Background: a racing quadcopter's video aerial needs a firm stand at the tail, out of reach of the propellers. 300 a year, too few for a mould.

Datum: floor plate's top face, midway between two round spacers; x forward, z up.
- Spacers: 5 mm across at y = ±14, 22 mm tall, roof plate on top. The piece must stay put on them without screws, yet come off by hand.
- Aerial: the stem and its plug pass a 4 mm hole. It leaves through a notch in the roof, 4 mm in radius, centred at x = −4.9 and open aft.
- Rear propellers: 65 mm radius about (−50.3, ±66.9), just under roof height.
- A nut at x = 4, 5.6 mm across and 1.5 mm high, stays clear.
- The battery lead, about 10 × 5 mm, comes in underneath and turns down behind. The aerial's cable runs forward there too.
- The shop stocks 2.5 mm cable ties.

Grip without screws comes from two sleeves reamed to 4.9 mm, 0.1 mm under the spacers. A 0.8 mm slit down the back of each lets it spring open. I estimate that the holder slides at about 15 N, to be tested. Printed PA12 gives that spring and needs no mould.

An arch 15 mm wide and 7.5 mm high passes the battery lead and the aerial's cable. It cuts right through between the sleeves, so a bulkhead 3.5 mm thick and 18.5 mm high bridges over it. The space behind the bulkhead is left open for the lead to turn down.

On the arch's crown stands a 9 mm mast with a 4 mm bore, leaning 20° aft. That angle brings the stem out through the roof's notch, about 14 mm from the propellers. A cable tie runs through two ways and a window in the mast's back, and draws the stem against the wall. The sleeves' flat ends are the printing base.

The model, in CadQuery:

```python
"""Antenna holder. Origin midway between the spacers, on the holder's underside, which sits 2 mm above the floor plate."""

import cadquery as cq

STANDOFF_Y = 14
LEAD_IN = 0.3  # at the mouths that the spacers and the antenna enter
STANDOFF_D = 5
HOLDER_R, HOLDER_H = 3.8, 7
ARCH_W, ARCH_H, ARCH_R = 15, 7.5, 3.5
SLEEVE_BORE = STANDOFF_D - 0.1  # reamed
SLIT_W = 0.8  # down the back of each sleeve, which springs open: the holder slides at about 15 N
SLEEVE_RELIEF = 2  # behind the bulkhead, room for the battery lead to turn down
BULKHEAD_T, BULKHEAD_W, BULKHEAD_TOP_W, BULKHEAD_BLEND_R = 3.5, 21.5, 17, 1
BULKHEAD_H, BULKHEAD_R = 18.5, 4
MAST_RAKE = 20  # aft of upright: the antenna rises through the notch in the tail, ahead of the rear propellers
MAST_D, MAST_BORE, MAST_L = 6.8, 4, 9  # takes the sleeved stem of a U.FL or MMCX antenna, and passes its plug
TIE_W, TIE_T, TIE_Y = 3, 1.5, 4.4  # ways for a 2.5 mm cable tie, which draws the stem against the mast's wall

mast = cq.Workplane("XY", origin=(0, 0, ARCH_H)).transformed(rotate=(0, -MAST_RAKE, 0))

relief = (
    cq.Workplane("XY")
    .center(-BULKHEAD_T, 0)
    .rect(2 * HOLDER_R, ARCH_W + 2 * SLEEVE_RELIEF)
    .extrude(HOLDER_H)
)
holder = (
    cq.Workplane("XY")
    .slot2D(2 * STANDOFF_Y + 2 * HOLDER_R, 2 * HOLDER_R, 90)
    .extrude(HOLDER_H)
    .cut(relief)
)

foot, top = BULKHEAD_W / 2, BULKHEAD_TOP_W / 2
bulkhead = (
    cq.Workplane("YZ")
    .workplane(offset=HOLDER_R)
    .polyline(
        [
            (-STANDOFF_Y, 0),
            (STANDOFF_Y, 0),
            (STANDOFF_Y, HOLDER_H),
            (foot, HOLDER_H),
            (top, BULKHEAD_H),
            (-top, BULKHEAD_H),
            (-foot, HOLDER_H),
            (-STANDOFF_Y, HOLDER_H),
        ]
    )
    .close()
    .extrude(-BULKHEAD_T)
    .edges("|X and >Z")
    .fillet(BULKHEAD_R)
    .edges("|X")
    .filter(lambda e: abs(e.Center().z - HOLDER_H) < 0.01 and abs(abs(e.Center().y) - foot) < 0.01)
    .fillet(BULKHEAD_BLEND_R)
)
holder = holder.union(bulkhead)

# The mast stands on the crown of the arch; the tie bears on the antenna's stem through a window in its back
holder = (
    holder.union(mast.circle(MAST_D / 2).extrude(MAST_L))
    .copyWorkplane(mast.workplane(offset=MAST_L))
    .cskHole(MAST_BORE, MAST_BORE + 2 * LEAD_IN, 90, depth=2 * MAST_L)
)
tie = mast.workplane(offset=MAST_L / 2)
window = tie.center(-MAST_D / 2, 0).rect(MAST_D, 2 * TIE_Y).extrude(TIE_W / 2, both=True)
ways = (
    tie.pushPoints([(0, TIE_Y), (0, -TIE_Y)])
    .rect(2 * MAST_D, TIE_T)
    .extrude(TIE_W / 2, both=True)
)
holder = holder.cut(window).cut(ways)

# The arch clears the press nut and passes the battery lead; the antenna's cable turns forward under it
arch = cq.Workplane("XY").box(4 * HOLDER_R, ARCH_W, 2 * ARCH_H).edges("|X").fillet(ARCH_R)
slits = (
    cq.Workplane("XY")
    .pushPoints([(-HOLDER_R, STANDOFF_Y), (-HOLDER_R, -STANDOFF_Y)])
    .rect(2 * HOLDER_R, SLIT_W)
    .extrude(HOLDER_H)
)
holder = (
    holder.cut(arch)
    .copyWorkplane(cq.Workplane("YX"))
    .pushPoints([(STANDOFF_Y, 0), (-STANDOFF_Y, 0)])
    .cskHole(SLEEVE_BORE, SLEEVE_BORE + 2 * LEAD_IN, 90)
    .cut(slits)
)

result = holder
```
